An arm's elbow joins a roll joint to a bend joint whose axes cross at right angles. That crossing is the datum: z along the upper arm and outward, y along the bend axis.

Below, the link sits on the roll joint's flange, a disc of 60 diameter from z −105.5 to −96.5, with radial M3 threads at z −99.5, every 30° from 15°, and a 3 mm key pin at z −103, 30°, 1.5 proud. Above, it holds the bend joint's drive, a cartridge of 60 diameter with its front at y +15 and its board ending 66 behind. It has the same threads 6.5 behind its front, and the pin 3 behind, 60° from x toward z.

The next link turns on the cartridge's front. Its 58 mm tube, centred on y = 0 from 72 mm out, folds 135° either way. A cable with plugs passes inside to the cartridge's rear. Peak torque is 56 N m. In plain view; 200 yearly.

The shape is a hollow knuckle with a curved cable way, which no cutter can reach, so it is sand cast in A356 round one core. Only the two seats, with their keyways and screw holes, are machined; the core leaves 1.5 mm of stock in them. Walls are 4 mm, and the skin is painted.

The bend drive sits in a barrel of 68 outside diameter, open at y +15 and closed at −65, which leaves 10 behind the drive's board for plug and cable. From the lower seat the neck sweeps toward −y, out of the way of the folding tube. At z −56 it narrows to 48 × 46, so that the rough skins stay apart at 135°. There, 56 N m on a section modulus of roughly 5,400 mm³ is about 10 MPa.

Twelve radial screws hold the lower seat. The barrel has ten, because the neck would hide the other two; each carries 56 / 0.030 / 10 = 187 N. Keyways set both angles; the barrel's also sets depth.

The model, in build123d:

```python
"""Elbow link."""

import math
from collections import namedtuple
from dataclasses import dataclass
from build123d import *

X, Y, Z = Vector(1, 0, 0), Vector(0, 1, 0), Vector(0, 0, 1)
SIDES = (1, -1)
PITCH = {2: 0.4, 2.5: 0.45, 3: 0.5, 4: 0.7, 5: 0.8, 6: 1, 8: 1.25, 12: 1.75}  # ISO 261, coarse
CLEAR = {2: 2.4, 2.5: 2.9, 3: 3.4, 4: 4.5, 5: 5.5, 6: 6.6, 8: 9}  # ISO 273, medium
TORX_SINK = 6.3
SLIP = 0.04
LEAD_IN = 0.4
REAM_ROOM = 0.8
BOARD_T = 1.6


@dataclass(frozen=True)
class Module:
    """One size of joint cartridge. Its z runs toward the output, from the output bearing's front face."""
    d: int
    frame: int  # strain wave size
    ratio: int
    rated: int
    peak: int
    speed: int
    bearing_w: float
    race_d: float
    cup: float
    spline_w: float
    boss_d: float
    pilot: float  # of the spigots that centre output bearing, circular spline and motor on each other
    screws: int  # on each circle
    tie: tuple  # thread, length, circle
    hub: tuple  # thread, length, circle; class 12.9, their friction carries the peak torque
    ear: int  # thread of the link's screws
    dowel: tuple  # diameter, length, circle; two clock the link, and carry the peak torque without its screws
    stator_d: float
    gap_d: float
    stack: float
    end_turn: float
    motor_nm: float
    amps: float  # in each phase at the rated torque; so wound, the motor induces 19 V at 3000 rpm
    lead_gauge: int
    bus_pins: int  # Molex Nano-Fit, 6 A a contact
    tap_fuse: float  # on its board, for thinner wires that go on from it
    brake_room: float
    clutch: tuple  # disc spring: thickness, free and fitted height, force
    mouth: float  # of the barrel at a bend joint, from the arm's middle plane
    dome: float  # the barrel's closed end, on the other side of that plane
    crown: float  # top of the cap

    r = property(lambda m: m.d / 2)
    skin = property(lambda m: m.r + LINK_WALL)
    teeth_r = property(lambda m: m.frame * 2.54 / 2)
    spline_z = property(lambda m: -m.bearing_w - m.cup)
    motor_z = property(lambda m: m.spline_z - m.spline_w)
    clamp_z = property(lambda m: m.motor_z - SPIGOT_L)
    nose_z = property(lambda m: m.motor_z + SEAL_W)
    wall_z = property(lambda m: m.motor_z - BALL_W)
    stack_z = property(lambda m: m.wall_z - GAP - m.end_turn)
    winding_z = property(lambda m: m.stack_z - m.stack - m.end_turn)
    cover_z = property(lambda m: m.winding_z - m.brake_room)
    floor_z = property(lambda m: m.cover_z - COVER_T)
    web = property(lambda m: COVER_T if m.pin_brake else BRAKE_WEB)
    board_z = property(lambda m: m.floor_z - ENCODER_ROOM)
    hub_r = property(lambda m: m.gap_d / 2 - 4.5)
    lead_r = property(lambda m: m.stator_d / 2 - 2.45)
    rear_r = property(lambda m: m.r - 2.8)
    cap_r = property(lambda m: m.r - 4)
    ear_r = property(lambda m: m.r - 10)
    pin_brake = property(lambda m: m.d > 50)
    radial_angles = property(lambda m: [(k + 0.5) * 180 / m.screws for k in range(2 * m.screws)])
    key_angle = property(lambda m: 270 + 180 / m.screws)


MEDIUM = Module(d=60, frame=17, ratio=80, rated=30, peak=56, speed=225, bearing_w=10, race_d=39, cup=11, spline_w=6.5, boss_d=31, pilot=48,
                screws=6, tie=(2.5, 30, 54.2), hub=(4, 20, 23), ear=3, dowel=(4, 10, 44), stator_d=50, gap_d=36, stack=12, end_turn=2.5, motor_nm=0.5, amps=7, lead_gauge=20,
                bus_pins=10, tap_fuse=10, brake_room=4.5, clutch=(0.5, 1.25, 0.8, 245), mouth=15, dome=65, crown=41)
GAP = 0.5  # between what turns and what stands
FLANGE_T = 9.5
SPIGOT_L = 2
KEY_PIN, KEY_AT, KEY_PROUD = (3, 6), 3, 1.5
KEYWAY = (KEY_PIN[0] + SLIP, KEY_AT + KEY_PIN[0] / 2)  # width, depth
BALL_W = 4
SEAL_W = 2
COVER_T = 6
ENCODER_ROOM = 4.5
BRAKE_WEB = 1.5
LINK_WALL, BORE_STOCK = 4, 1.5
BAND_AT = 6.5
RADIAL_SCREW = (3, 8)  # Torx; the friction of ten carries 124 N m on a seat of 60 diameter
DOME_ROUND = 14
ELBOW_ROWS = ((-106, 34, -34, 34, 2), (-91, 34, -34, 34, 2), (-82, 33, -35, 31, 2), (-69, 27, -39, 15, 2), (-56, 24, -46, 0, 2.2),
              (-42, 25, -54, -5, 2.4), (-27, 27, -61, -1, 2.6), (-12, 30, -64, 2, 2.8), (0, 31, -63, 2, 2.8))
Drilling = namedtuple("Drilling", "kind at along d depth head sink")
ZX = Plane(origin=(0, 0, 0), x_dir=X, z_dir=-Y)  # a sketch's x and y are the piece's x and z


def drillings(kind, spots, along, d, depth, head=0, sink=0):
    """Like holes. kind: plain, ream, ream blind, ream stepped (drilled deeper), tap (blind), tap through, sunk (countersunk) or bored (counterbored)."""
    return [Drilling(kind, Vector(spot), Vector(along), d, depth, head, sink) for spot in spots]


def moved(table, place):
    return [h._replace(at=point(place, h.at), along=heading(place, h.along)) for h in table]


def drill(table):
    """Cuts a table of holes in the piece that is being built."""
    cutters = []
    for h in table:
        mouth, lead = Plane(h.at, z_dir=h.along), Plane(h.at - h.along * 0.3, z_dir=h.along)
        cutter = Solid.make_cylinder(h.d / 2, h.depth + 0.3, lead)
        if h.kind == "tap":
            cutter += Solid.make_cylinder((h.d - PITCH[h.d]) / 2, h.depth + 2 * PITCH[h.d], mouth)
        if h.kind == "ream stepped":
            cutter += Solid.make_cylinder(h.d / 2 - 0.1, h.depth + REAM_ROOM, mouth)
        if h.kind == "sunk":
            cutter += Solid.make_cone(h.head / 2 + 0.3, 0, h.head / 2 + 0.3, lead)
        if h.kind == "bored":
            cutter += Solid.make_cylinder(h.head / 2, h.sink + 0.3, lead)
        cutters.append(cutter)
    add(cutters, mode=Mode.SUBTRACT)


def point(place, *at):
    return (place * Pos(Vector(*at))).position


def heading(place, way):
    return point(place, way) - place.position


def polar(r, angle, z=0):
    return Vector(r * math.cos(math.radians(angle)), r * math.sin(math.radians(angle)), z)


def circle_of(r, count, z, start=0):
    return [polar(r, start + 360 * k / count, z) for k in range(count)]


def outline(points, plane=Plane.XY):
    """A closed sketch through corners (u, v) or (u, v, radius)."""
    with BuildSketch(mode=Mode.PRIVATE) as sketch:
        with BuildLine():
            Polyline(*[p[:2] for p in points], close=True)
        make_face()
        for u, v, radius in (p for p in points if len(p) > 2):
            fillet(sketch.vertices().sort_by_distance((u, v, 0))[0], radius)
    return plane * sketch.face()


def half_section(*points):
    """A turned piece's outline, as (radius, z)."""
    return outline(points, ZX)


def eased(rows, step=5):
    """Rows at even steps along z, on curves that pass through the given ones and never overshoot them."""
    rates = [[(v - u) / (b[0] - a[0]) for u, v in zip(a, b)] for a, b in zip(rows, rows[1:])]
    slopes = [rates[0], *([2 * p * q / (p + q) if p * q > 0 else 0 for p, q in zip(a, b)] for a, b in zip(rates, rates[1:])), rates[-1]]
    count, out = round((rows[-1][0] - rows[0][0]) / step), []
    for i in range(count + 1):
        z = rows[0][0] + (rows[-1][0] - rows[0][0]) * i / count
        k = max(j for j in range(len(rows) - 1) if rows[j][0] <= z + 1e-9)
        h = rows[k + 1][0] - rows[k][0]
        t = (z - rows[k][0]) / h
        out.append([(1 + 2 * t) * (1 - t) ** 2 * a + t * (1 - t) ** 2 * h * p + t * t * (3 - 2 * t) * b + t * t * (t - 1) * h * q
                    for a, b, p, q in zip(rows[k], rows[k + 1], slopes[k], slopes[k + 1])])
    return out


def inside(rows, wall):
    """The rows of the room that lies one wall within these."""
    out = []
    for k, (z, half, y0, y1, n) in enumerate(rows):
        a, b = rows[max(k - 1, 0)], rows[min(k + 1, len(rows) - 1)]
        across, low, high = (wall * math.hypot(1, (b[i] - a[i]) / (b[0] - a[0])) for i in (1, 2, 3))
        out.append((z, half - across, y0 + low, y1 - high, n))
    return out


def flowing(rows, plane=Plane.XY):
    """A smooth solid through rows of rounded sections."""
    wires = []
    for z, half, y0, y1, n in eased(rows):
        spots = []
        for way in circle_of(1, 32, 0, 90):
            reach = (abs(way.X) ** n + abs(way.Y) ** n) ** (-1 / n)
            spots.append(Vector(half * reach * way.X, (y0 + y1) / 2 + (y1 - y0) / 2 * reach * way.Y, z))
        wires.append(plane * Wire([Edge.make_spline(spots, periodic=True, parameters=list(range(33)))]))
    return Solid.make_loft(wires)


def bend_seat(m):
    """Where a module sits in a link's barrel: output toward +y, its own y toward the neck."""
    return Plane((0, m.mouth, 0), x_dir=X, z_dir=Y).location


def roll_seat(z):
    return Pos(0, 0, z) * Rot(0, 0, 90)


def band_holes(m, z, neck=False):
    """The radial screws under a band; a barrel lacks the two that its link's neck would hide."""
    angles = [a for a in m.radial_angles if not neck or abs(a - 90) > 30]
    return [h for a in angles for h in drillings("sunk", [polar(m.skin - 0.2, a, z)], polar(-1, a), CLEAR[RADIAL_SCREW[0]], LINK_WALL, TORX_SINK)]


def keyway(m, mouth):
    """The ends of the groove in a seat's mouth; a module's key pin finds its angle and its depth there."""
    return [point(mouth, polar(m.r - s * KEY_PROUD, m.key_angle)) for s in SIDES]


def cut_slot(ends, width, depth, way):
    a, b = ends
    with BuildSketch(Plane((a + b) / 2, b - a, way), mode=Mode.PRIVATE) as slot:
        SlotCenterToCenter((b - a).length, width)
    extrude(slot.sketch, depth, way, mode=Mode.SUBTRACT)


def barrel_section(m, r, top, bottom, corner):
    """A barrel about y with a crowned, rounded end."""
    return outline([(0, top), (r, top), (r, bottom + 2, corner), (0, bottom)])


def knuckle_skin(m, rows, stock=0):
    with BuildPart(mode=Mode.PRIVATE) as skin:
        revolve(barrel_section(m, m.skin, m.mouth + stock, -m.dome, DOME_ROUND), Axis.Y)
        add(flowing([(rows[0][0] - 6, *rows[0][1:]), *rows[1:]]))
    return skin.part


def knuckle_room(m, rows):
    """The cored hollow of a knuckle link."""
    core_r = m.r - BORE_STOCK
    room = [(z, min(half, core_r), y0, min(y1, core_r), n) for z, half, y0, y1, n in inside(rows, LINK_WALL)[2:-1]]
    with BuildPart(mode=Mode.PRIVATE) as core:
        revolve(barrel_section(m, core_r, m.mouth + 30, LINK_WALL - m.dome, DOME_ROUND - 7), Axis.Y)
        add(flowing([(z, core_r, -core_r, core_r, 2) for z in (rows[0][0] - 30, rows[1][0] - 2)] + room))
    return core.part


def knuckle_holes(m, rows):
    return moved(band_holes(m, -BAND_AT, neck=True), bend_seat(m)) + moved(band_holes(m, BAND_AT), roll_seat(rows[0][0]))


def seat_section(r, depth):
    """A bore from its mouth at z = 0 downward, with a lead-in."""
    return half_section((0, 0), (r + LEAD_IN, 0), (r, -LEAD_IN), (r, -depth), (0, -depth))


def seat_depth(m):
    return BOARD_T + 2.2 - m.board_z


def cut_seat(r, place, depth):
    add(Solid.revolve(seat_section(r, depth), 360, Axis.Z).moved(place), mode=Mode.SUBTRACT)


m = MEDIUM
rows = ELBOW_ROWS

seam = rows[0][0]
with BuildPart() as link:
    add(knuckle_skin(m, rows))
    add(knuckle_room(m, rows), mode=Mode.SUBTRACT)
    split(bisect_by=Plane.XY.offset(seam + GAP))
    cut_seat(m.r, bend_seat(m), seat_depth(m))
    cut_seat(m.r, Pos(0, 0, seam + GAP) * Rot(180, 0, 0), FLANGE_T - GAP)
    cut_slot(keyway(m, bend_seat(m)), *KEYWAY, -Y)
    cut_slot(keyway(m, roll_seat(seam + GAP)), *KEYWAY, Z)
    drill(knuckle_holes(m, rows))

result = link.part
```
